The gears of a manipulator's wrist sit between two mirror-image halves, joined on the wrist's middle plane; this is the left one. The datum is the tilt axis, square to that plane.

On the axis, a ball bearing 8 x 16 x 5 begins 24.7 mm from the plane, next to gears 48.8 mm across that end at 24.2 mm. An axle with 5 mm ends, 6.5 mm long from 24.65 mm, lies 30 mm behind and 9.9 mm above; its drums are 31.4 mm across. A 5 mm pulley pin, reaching 25 mm from the plane, lies 20 mm behind and 36 mm above. The forearm's tenon, 38 mm wide and 49.4 mm thick across both halves, comes down to 49 mm above, centred 30 mm behind, with M4 threads 56.5 mm up and 10 mm to either side of its middle.

The tong's 19 mm shank swings from 24° behind plumb to 116° in front and must stop there. It carries 11 N m. 160 a year.

With the wrist split on its middle plane, the gears can be laid in from the open side, and all seats of a half are milled in one holding from the inside. That keeps bearing, axle and pulley pin true to each other. It is cut from 6061 plate.

The half is 31.5 mm thick with a room 24.7 mm deep, so the outer wall is 6.8 mm and takes the 5 mm bearing without breaking through. The room's radius of 25 mm clears the gears by 0.6 mm, and 16.5 mm round the axle clears the drums by 0.8 mm. A small boss brings the wall in to 21.1 mm to hold the pulley pin.

A slot 10 mm deep on the parting plane lets the shank swing, and its two ends are the stops. Two countersunk M4 screws go into the tenon. A tapped hole below the axle takes a tie screw from the other half, because the tenon only holds the top.

The part in FreeCAD (millimetres):

```python
"""Left shell."""

import FreeCAD as App
import Part
from FreeCAD import Vector
from math import asin, atan2, cos, degrees, hypot, radians, sin, sqrt

WRIST_OFFSET = 30  # the wrist pivot lies in front of the forearm
ELEVATION = (-24, 116)
EDGE = 0.5  # lead-in on seats and spigots
RUN = 0.03  # the pulley pin's hole is so much over
SNUG = 0.01  # the seat of a miniature bearing is so much under, M7
PITCH = {3: 0.5, 4: 0.7, 5: 0.8, 6: 1, 8: 1.25, 12: 1.75}
CLEAR = {3: 3.4, 4: 4.5, 5: 5.5, 6: 6.6, 8: 9, 12: 13.5}
WRIST_BEARING = (8, 16, 5)  # 688
GUIDE_BEARING = (5, 13, 4)  # 695
SHELL_X, SHELL_R, SHELL_TOP, SHELL_EDGE = 31.5, 28, 64, 6
SHELL_BACK_R, SHELL_TIE, SHELL_TIE_R = 20, (27.5, -13), 11
SHELL_DEEP, SHELL_ROOM_R, SHELL_DRUM_ROOM = 24.7, 25, 16.5
SHELL_SLOT, SHELL_WINDOW, SHELL_WINDOW_TOP = 10, 7.5, 40
TENON_W, TENON_END, TENON_SCREWS = 38, 49, 20
GUIDE_Z = 36
GUIDE_R = 10
GUIDE_END = 21.1
SPUR_MODULE = 0.8
SIDE_TEETH = 59
WRIST_PINION_TEETH = 20
WRIST_AXLE_END = (5, 6.5)
SHANK_D = 19
X = Vector(1, 0, 0)
O = Vector(0, 0, 0)


def polar(r, angle):
    """A vector in the YZ plane, its angle counted from y."""
    return Vector(0, r * cos(radians(angle)), r * sin(radians(angle)))


def flat_face(path):
    """The face inside a closed run of points and (start, middle, end) arcs."""
    edges = []
    for here, after in zip(path, path[1:] + path[:1]):
        if len(here) == 3:
            edges.append(Part.Arc(*here).toShape())
        if (after[0] - here[-1]).Length > 1e-5:
            edges.append(Part.LineSegment(here[-1], after[0]).toShape())
    return Part.Face(Part.Wire(edges))


def heading(a, b):
    """Direction of the tangent from one circle (y, z, r) to the next; r is negative where the line goes round clockwise."""
    return degrees(atan2(b[1] - a[1], b[0] - a[0]) - asin((b[2] - a[2]) / hypot(b[0] - a[0], b[1] - a[1])))


def belt(*circles):
    """The outline that runs counter-clockwise round circles (y, z, r); a negative r is a hollow."""
    path = []
    for i, c in enumerate(circles):
        start, end = heading(circles[i - 1], c), heading(c, circles[(i + 1) % len(circles)])
        wrap = (end - start) % 360 if c[2] > 0 else -((start - end) % 360)
        path.append(tuple(Vector(0, c[0], c[1]) + polar(c[2], start - 90 + wrap * k) for k in ((0, 0.5, 1) if c[2] else (0,))))
    return flat_face(path)


def bore(at, along, *section):
    """A cutter with the half section (r, depth), turned about a line parallel to x."""
    points = [at + along * depth + Vector(0, r, 0) for r, depth in ((0, 0), *section)]
    return Part.Face(Part.makePolygon(points + points[:1])).revolve(at, along, 360)


def sunk(at, along, m, depth):
    """For an ISO 10642 head."""
    r, head = CLEAR[m] / 2, 2.24 * m / 2
    return bore(at, along, (head, 0), (r, head - r), (r, depth), (0, depth))


def tapped(at, along, m, depth):
    """A blind thread, plain at its major diameter, and the drill that goes first."""
    pilot, deep = round(m - PITCH[m] + 0.01, 1), depth + 3 * PITCH[m]
    return bore(at, along, (m / 2, 0), (m / 2, depth), (pilot / 2, depth), (pilot / 2, deep), (0, deep + 0.3 * pilot))


def reamed(at, along, d, depth, blind=False):
    if not blind:
        return Part.makeCylinder(d / 2, depth, at, along)
    pilot, deep = round(d - (0.2 if d < 13 else 0.5), 1), depth + 0.6
    return bore(at, along, (d / 2, 0), (d / 2, depth), (pilot / 2, depth), (pilot / 2, deep), (0, deep + 0.3 * pilot))


def seat(at, along, d, depth):
    """Bored or milled to size, with a lead-in."""
    return bore(at, along, (d / 2 + EDGE, 0), (d / 2, EDGE), (d / 2, depth), (0, depth))


GUIDE_Y = WRIST_OFFSET - GUIDE_R
SPUR_CENTRES = SPUR_MODULE * (SIDE_TEETH + WRIST_PINION_TEETH) / 2
WRIST_AXLE = (WRIST_OFFSET, sqrt(SPUR_CENTRES**2 - WRIST_OFFSET**2))
TENON_Z = (SHELL_TOP + TENON_END) / 2


def shell_screws():
    return [sunk(Vector(-SHELL_X, WRIST_OFFSET + t * TENON_SCREWS / 2, TENON_Z), X, 4, SHELL_X - SHELL_DEEP) for t in (1, -1)]


def shell_holes():
    tie = tapped(Vector(0, *SHELL_TIE), -X, 4, 15)
    axle = reamed(Vector(-SHELL_DEEP, *WRIST_AXLE), -X, WRIST_AXLE_END[0], SHELL_X - SHELL_DEEP)
    return [*shell_screws(), tie, axle, seat(X * -SHELL_DEEP, -X, WRIST_BEARING[1] - SNUG, WRIST_BEARING[2]),
            reamed(Vector(-GUIDE_END, GUIDE_Y, GUIDE_Z), -X, GUIDE_BEARING[0] + RUN, 4.5, True)]


def shell_outline():
    return belt((0, 0, SHELL_R), (*SHELL_TIE, SHELL_TIE_R), (*WRIST_AXLE, SHELL_BACK_R), (WRIST_OFFSET + SHELL_R, SHELL_TOP, 0), (WRIST_OFFSET - SHELL_R, SHELL_TOP, 0))


def make_shell():
    front, back, top = WRIST_OFFSET - TENON_W / 2, WRIST_OFFSET + TENON_W / 2, SHELL_TOP + 1
    room = belt((0, 0, SHELL_ROOM_R), (*SHELL_TIE, -5), (*WRIST_AXLE, SHELL_DRUM_ROOM), (back - 3.5, TENON_END, 3.5), (back, top, 0),
                (front, top, 0), (front - 3, TENON_END + 2, -3), (2, TENON_END - 6, 5))
    low, high = 270 - ELEVATION[0], 270 - ELEVATION[1]  # the shank stops on the two ends of the slot
    low_stop, high_stop = polar(SHANK_D / 2, low + 90), polar(sqrt((SHANK_D / 2) ** 2 - SHELL_WINDOW**2), high - 90)
    slot = Part.Face(Part.makePolygon([O, low_stop, low_stop + polar(45, low), polar(60, 225), high_stop + polar(45, high), high_stop, O]))

    shell = shell_outline().extrude(X * -SHELL_X)
    rim = [e for e in shell.Edges if abs(e.CenterOfMass.x + SHELL_X) < 0.01 and e.CenterOfMass.z < SHELL_TOP - 1]
    shell = shell.makeFillet(SHELL_EDGE, rim)
    shell = shell.cut(room.extrude(X * -SHELL_DEEP))
    shell = shell.cut(slot.extrude(X * -SHELL_SLOT))
    shell = shell.cut(Part.makeBox(SHELL_WINDOW, SHELL_R + 5, SHELL_WINDOW_TOP, Vector(-SHELL_WINDOW, -SHELL_R - 5, 0)))
    boss = Part.makeCylinder(4, SHELL_DEEP - GUIDE_END, Vector(-SHELL_DEEP, GUIDE_Y, GUIDE_Z), X)
    shell = shell.fuse(boss).removeSplitter()  # boss for the guide pulley's pin
    ring = Part.makeCylinder(WRIST_BEARING[1] / 2 - 2, WRIST_BEARING[2] + 0.4, X * -SHELL_DEEP, -X)
    shell = shell.cut(ring)  # clears the bearing's inner ring
    for hole in shell_holes():
        shell = shell.cut(hole)
    return shell.removeSplitter()


result = make_shell()
Part.show(result)
```
